Four charge lamps on a small circuit board must show as four even marks in the front wall of a metal camera body.

- Datum: the wall's inner face, at the middle of the row.
- Wall: 1.66 mm thick at the middle of the row. Its inner face leans 1.5° to the outside, the casting's draft, so that the wall thickens upward. Four upright round-ended slots go through it square to the outside, 4.5 mm apart and 1.5 mm wide. Their heights are 2.5, 3.4, 3.4 and 2.5 mm.
- Lamp board: 25 × 9 × 1 mm, parallel to the wall's inner face. Its face needs at least 1.2 mm of air in front for the lamps.
- Room behind the wall: 28 mm wide, 7 mm deep.
- The marks end level with the outside, and no lamp is seen as a bright point.
- The board has no other support. Nothing but a fingertip loads it.
- Indoors; 30,000 cameras a year, one set in each.

One moulding does the work of four loose lenses and carries the board as well. A flange of 24 × 5 × 1 mm is bonded to the wall's inner face. Four pins rise from it through the slots, 1.3 mm wide and 0.1 mm clear on each side. They are 1.66 mm long, as thick as the wall at the middle of the row. They stand square to the leaning inner face, so they end flush to within 0.04 mm, and rise 0.04 mm on their way through the slots. That leaves 0.06 mm clear above them at the outside.

Behind the flange, the board is bonded to the ends of two posts 21 mm apart. They hold it 1.4 mm away, which leaves the lamps their air.

Diffusing polycarbonate spreads each lamp over its whole mark. The pins are so short that they leave the mould without draft and keep one size from root to face. The gate is at the flange's end, out of sight.

The common flange lets a little light pass from one mark to the next. That is the price of a single piece.

The part in CadQuery (millimetres):

```python
"""Body light guide."""

import math
import cadquery as cq

DRAFT = 1  # mouldings
DRAFT_OUT = 1.5  # die castings, outside and deep cores
BODY_HALF = 48.75
FOOT_TOP = 5.5
BODY_WALL = 1.4
LAMP_Z, LAMP_PITCH, LAMP_WIDTH, LAMP_HEIGHTS = 15.3, 4.5, 1.3, (2.3, 3.2, 3.2, 2.3)
LAMP_BOARD_SIZE, GUIDE_FLANGE, GUIDE_POSTS = (25, 9), 1, 1.4


def slope(degrees):
    return math.tan(math.radians(degrees))


def lamp_places(pitch, z):
    return [((k - 1.5) * pitch, z) for k in range(4)]


def guide_flange():
    """A light guide's flange, with two posts behind it for the lamp board."""
    flange = (
        cq.Workplane("XY")
        .rect(LAMP_BOARD_SIZE[0] - 1, 5)
        .extrude(-GUIDE_FLANGE)
        .edges("|Z")
        .fillet(1)
    )
    more = 2 * GUIDE_POSTS * slope(DRAFT)
    post = (
        cq.Workplane("XY", origin=(10.5, 0, -GUIDE_FLANGE))
        .rect(1.4 + more, 4 + more)
        .workplane(offset=-GUIDE_POSTS)
        .rect(1.4, 4)
        .loft(ruled=True)
    )
    return flange.union(post).union(post.mirror("YZ"))


def body_inside(z):
    return BODY_HALF - BODY_WALL - (z - FOOT_TOP) * slope(DRAFT_OUT)


guide = guide_flange()
for place, height in zip(lamp_places(LAMP_PITCH, 0), LAMP_HEIGHTS):
    lamp = (
        cq.Workplane("XY")
        .center(*place)
        .slot2D(height, LAMP_WIDTH, 90)
        .extrude(BODY_HALF - body_inside(LAMP_Z))
    )
    guide = guide.union(lamp)

result = guide
```
